The tail of a small walking robot pitches in this bracket, from 32° above level to 88° below; five are made a year. From the pitch axis (x rearward, y right, z up), it stands on four struts at x -14, y ±28.7, z 11 and -13.5, with M2.5 screws. A servo on a cradle comes in from below: its case fills y -24.85 to 0.65 and z ±10 and runs out through the front, and the cradle needs seats facing down at z -10.2 for 2.2 mm screws at (x -3.5, y -27.7) and (15, -20.5). The tail is 14.5 wide about y 0, its arm's hub 22.2 across out to y 17.8, with a bush to 18.8; opposite the servo a pin with a 6 mm shank, shoulder at y 19.4, and a 20 mm flange seated at y 27.5, with two M2.5 screws 13 apart, must shift 0.5 each way, and the tail loads all this with 1.2 N m and 10.4 N.

At the struts the load is 1.2 + 10.4 x 0.014 = 1.35 N m, or about 28 N on each. Sintered PA12 bears that, and printing suits a frame with openings on most sides.

It is a box without floor or back: a 2.5 mm front wall, two cheeks and a 3 mm deck. The room inside is 50.4 wide. Outside it tapers from 66 mm at the front to 55 at the rear, because the front of each cheek, 7.8 mm thick, must hold the struts' threaded inserts.

The deck is open in front and has a 15.5 mm notch at the rear, so the tail can rise. The front wall is cut away for the servo and thinned by 0.6 for the arm's hub.

On the right a boss runs in to y 19.4. Its 7 mm bore and 21 mm recess let the pin shift 0.5 mm and find the servo's axis before it is tightened.

The part in CadQuery (millimetres):

```python
"""Root bracket. The pitch axis is y."""

import cadquery as cq

INSERT_DEPTH = 5.2
PILOT = 1.8
BLOCK_R = 3
PITCH_Z = 4
BRACKET_FRONT, BRACKET_REAR, BRACKET_TOP, BRACKET_BOTTOM, BRACKET_R = -14, 24.5, 16.5, -18, 12
BRACKET_W_FRONT, BRACKET_W_REAR, BRACKET_WALL, DECK_T, DECK_X = 66, 55, 2.5, 3, 12
OPENING_W_FRONT, OPENING_W_REAR, DECK_NOTCH_X, CHEEK_HOLE = 53, 47, 20, 4
WINDOW_X, WINDOW_L, WINDOW_H = 19, 5, 3
BRACKET_ROOM = 50.4
STRUTS = [(y, z) for z in (15, -9.5) for y in (-28.7, 28.7)]  # y and z; this z counts from the wheels' axle, PITCH_Z below the pitch axis
SERVO_W = 20
SERVO_UP = 8
HORN_FACE = 14.6
CRADLE_TOP = -10.2
POST_T = 8
CRADLE_SCREWS = [(-3.5, -27.7), (15, -20.5)]
LINK_D = 22.2
LINK_HUB_END = 17.8
BUSH_FLANGE_T = 1
END_FLOAT = 0.6
PIVOT_SHANK_D = 6
PIVOT_FLOAT = 0.5
PIVOT_FLANGE_D = 20
PIVOT_PCD = 13
PIVOT_BOSS_W = 11
IDLER_IN, IDLER_OUT = LINK_HUB_END + BUSH_FLANGE_T + END_FLOAT, 27.5
TEAL_W = 14.5
SERVO_Y = TEAL_W / 2 - HORN_FACE  # plane of the pitch servo's ears


def slab(x0, x1, y0, y1, z0, z1):
    """A block between six faces."""
    return cq.Workplane("XY").box(x1 - x0, y1 - y0, z1 - z0, centered=False).translate((x0, y0, z0))


def hole(d, depth, plane, origin, *points):
    """A flat-bottomed hole from each point; a negative depth runs against the plane's normal."""
    return cq.Workplane(plane, origin=origin).pushPoints(points).circle(d / 2).extrude(depth)


def tapered(x0, w0, x1, w1):
    return [(x0, -w0 / 2), (x1, -w1 / 2), (x1, w1 / 2), (x0, w0 / 2)]


inside, under, over_servo = BRACKET_FRONT + BRACKET_WALL, BRACKET_TOP - DECK_T, SERVO_W / 2 + 0.6
(ax, ay), (bx, by) = CRADLE_SCREWS

bracket = (
    cq.Workplane("XY", origin=(0, 0, BRACKET_BOTTOM))
    .polyline(tapered(BRACKET_FRONT, BRACKET_W_FRONT, BRACKET_REAR, BRACKET_W_REAR))
    .close()
    .extrude(BRACKET_TOP - BRACKET_BOTTOM)
    .edges("|Y and >X and <Z")
    .fillet(BRACKET_R)
    .cut(slab(inside, BRACKET_REAR, -BRACKET_ROOM / 2, BRACKET_ROOM / 2, BRACKET_BOTTOM, under))
    .union(slab(DECK_X, DECK_X + BRACKET_WALL, -BRACKET_ROOM / 2, BRACKET_ROOM / 2, over_servo, under))  # skirt under the deck
)

deck_opening = (
    cq.Workplane("XY", origin=(0, 0, BRACKET_TOP))
    .polyline(tapered(inside, OPENING_W_FRONT, DECK_X, OPENING_W_REAR))
    .close()
    .extrude(-DECK_T)
)
windows = (
    cq.Workplane("XZ")
    .center(WINDOW_X, under - WINDOW_H / 2)
    .rect(WINDOW_L, WINDOW_H)
    .extrude(BRACKET_W_FRONT, both=True)
)
bracket = (
    bracket.cut(deck_opening)
    .cut(slab(DECK_NOTCH_X, DECK_NOTCH_X + BRACKET_REAR, -(TEAL_W + 1) / 2, (TEAL_W + 1) / 2, under, BRACKET_TOP))
    .cut(windows)
    .cut(hole(CHEEK_HOLE, BRACKET_W_FRONT, "XZ", (0, 0, 0), (0, 0)))
)

# Notch for the servo, seats for its cradle
bracket = (
    bracket.cut(slab(BRACKET_FRONT, inside, -BRACKET_ROOM / 2, SERVO_Y + SERVO_UP + 0.7, BRACKET_BOTTOM, over_servo))
    .cut(slab(ax - 3.2, ax + 3.2, ay - 2.4, 0, BRACKET_BOTTOM, CRADLE_TOP))
    .union(slab(bx - 4, bx + 4, -BRACKET_ROOM / 2, SERVO_Y - POST_T - 0.5, CRADLE_TOP, CRADLE_TOP + 9))
    .cut(hole(PILOT, 7.5, "XY", (0, 0, CRADLE_TOP), *CRADLE_SCREWS))
)

# Room for the link; boss, seat and inserts for the pitch pin; inserts behind the struts
pivot_boss = (
    cq.Workplane("XZ", origin=(0, IDLER_IN, 0))
    .rect(PIVOT_FLANGE_D, PIVOT_BOSS_W)
    .extrude(IDLER_IN - BRACKET_ROOM / 2)
    .edges("|Y")
    .fillet(BLOCK_R)
)
bracket = (
    bracket.cut(slab(inside - 0.6, inside, SERVO_Y + SERVO_UP, LINK_HUB_END + 1, BRACKET_BOTTOM, LINK_D / 2))
    .union(pivot_boss)
    .cut(hole(PIVOT_SHANK_D + 2 * PIVOT_FLOAT, -BRACKET_W_FRONT, "XZ", (0, 0, 0), (0, 0)))
    .cut(hole(PIVOT_FLANGE_D + 2 * PIVOT_FLOAT, -BRACKET_W_FRONT, "XZ", (0, IDLER_OUT, 0), (0, 0)))
    .cut(hole(3.5, INSERT_DEPTH, "XZ", (0, IDLER_OUT, 0), *[(x * PIVOT_PCD / 2, 0) for x in (-1, 1)]))
    .cut(hole(3.5, INSERT_DEPTH + 0.8, "YZ", (BRACKET_FRONT, 0, 0), *[(y, z - PITCH_Z) for y, z in STRUTS]))
)

result = bracket
```
